Each of the two posts of a wire feeder holds a brass wire guide, and each guide needs a packing piece on the post's outer face. One design must serve both, so 600 a year.

Datum is the guide's axis, square to the face. The guide's shank is 8 mm. On the outlet post a hexagonal collar, 13 mm across flats, bears on the packing; there the shank leaves exactly 4 mm between collar and post. On the inlet post an M8 nut, also 13 mm across flats, is tightened against it. Both faces are flat for at least 14 mm to each side and 15 mm up and down. The axial load is the wire's push, up to 162 N, plus the nut's grip. Posts and guides are all at welding voltage, so nothing has to be insulated here. It works in metal dust outdoors.

Little is asked here besides a flat 4 mm packing, so the choice is a cheap sheet that does not rust and cannot scratch the post. Phenolic laminate does this: at the inlet the nut turns on laminate and not on the post's face. At 162 N the pressure under a 13 mm hexagon is about 1 to 2 MPa, plus the nut's own grip.

The thickness is the outlet's 4 mm gap, and the inlet takes the same because its nut can move. The 8.2 mm hole gives the shank 0.2 mm of play.

The plate is 14 mm wide, 0.5 mm more on each side than the hexagon's flats, and 23 mm high, which stays inside both faces. Corners have a 1 mm radius. Outline and hole are milled from sheet in one clamping, several at a time, and either side may face the post.

The model, in CadQuery:

```python
"""Guide plate."""

import cadquery as cq

GUIDE_PLATE_T = 4

result = (
    cq.Workplane("XY")
    .rect(14, 23)
    .extrude(GUIDE_PLATE_T)
    .edges("|Z")
    .fillet(1)
    .faces(">Z")
    .workplane(origin=(0, 0, GUIDE_PLATE_T))
    .hole(8.2)
)
```
